We need the working piston of an oil damper with a 25 mm bore. The rod's shoulder is the datum; below it the rod has an M8 stud 11 mm long, unthreaded over its first 2 mm.

At the inner end of the stroke the chamber's floor is 12 mm below the shoulder, and a port in the wall reaches up to 8.4 mm below it. At the outer end another port begins level with the shoulder. The seal must not run over either.

The seal is an endless PTFE ring, 25 mm outside and 2 mm wide, on a 19.5 × 1.8 O-ring. A slit PTFE guide ring, 22 × 25 × 4, keeps metal off the bore. Pressure is up to 130 bar below and 53 bar above, alternating at each step. Plan for 1,500 a year.

Ports at both ends of the stroke decide the layout. The seal's groove lies 1.4 to 3.6 mm below the shoulder, between the two ports at either end of travel. The guide ring takes the lower half.

The piston is 10 mm high, which leaves the stud's tip 1 mm proud and still 1 mm off the floor. It is 24.7 mm across, so only PTFE touches the bore.

I turn it from 7075-T6, with both grooves and the thread in one chucking so that they run true to the rod. The stud engages over 8 mm. At the stud's crests the piston's thread fills only about 0.7 of the pitch when both threads are at their loosest. Even if the thread took the whole 6.4 kN that 130 bar gives, the shear would be 6,400 / (0.7 × π × 8 × 8) = 45 MPa, and 7075-T6 shears at about 330 MPa.

Two 3 mm holes in the lower face take a pin spanner. They stop short of the seal's groove. The piece is anodised.

CAD program (FreeCAD, mm):

```python
"""Piston. z runs up from its lower face; the rod's shoulder, the brief's datum, is at z = 10."""

import math
import FreeCAD as App
import Part
from FreeCAD import Vector

SIDES = (-1, 1)
UP = Vector(0, 0, 1)
LEAD = 0.4  # lead-in chamfer


def tan(degrees):
    return math.tan(math.radians(degrees))


BORE = 25
PISTON_H = 10
STUD = 8
SEAL_GROOVE, GUIDE_GROOVE = (20.1, 6.4, 2.2), (22, 1.2, 4)  # root diameter, start and width on the piston; the seal crosses no port


def tip(d):
    """Length of a 118 degree drill point."""
    return d / 2 / tan(59)


PISTON_HOLES = [(Vector(0, s * 7.3, 0), 3, 5) for s in SIDES]  # for a pin spanner


def outline(*corners):
    """A closed face through corners, given as x and z."""
    points = [Vector(x, 0, z) for x, z in corners]
    return Part.Face(Part.makePolygon(points + points[:1]))


def groove(outer, root, start, width):
    """The four corners of a turned groove, from diameters."""
    return (outer / 2, start), (root / 2, start), (root / 2, start + width), (outer / 2, start + width)


def drilled(at, d, depth):
    """The room that a drilling leaves, `depth` deep to the drill's tip."""
    r, over = d / 2, 0.6
    straight = depth - tip(d)
    shank = Part.makeCylinder(r, straight + over, at - UP * over, UP)
    point = Part.makeCone(r, 0, tip(d), at + UP * straight, UP)
    return shank.fuse(point)


d = BORE - 0.3
profile = outline((STUD / 2, 0), (d / 2 - LEAD, 0), (d / 2, LEAD), *groove(d, *GUIDE_GROOVE), *groove(d, *SEAL_GROOVE),
                  (d / 2, PISTON_H - LEAD), (d / 2 - LEAD, PISTON_H), (STUD / 2, PISTON_H))
piston = profile.revolve(Vector(0, 0, 0), UP, 360)
piston = piston.cut([drilled(*hole) for hole in PISTON_HOLES])

result = piston.removeSplitter()
Part.show(result)
```
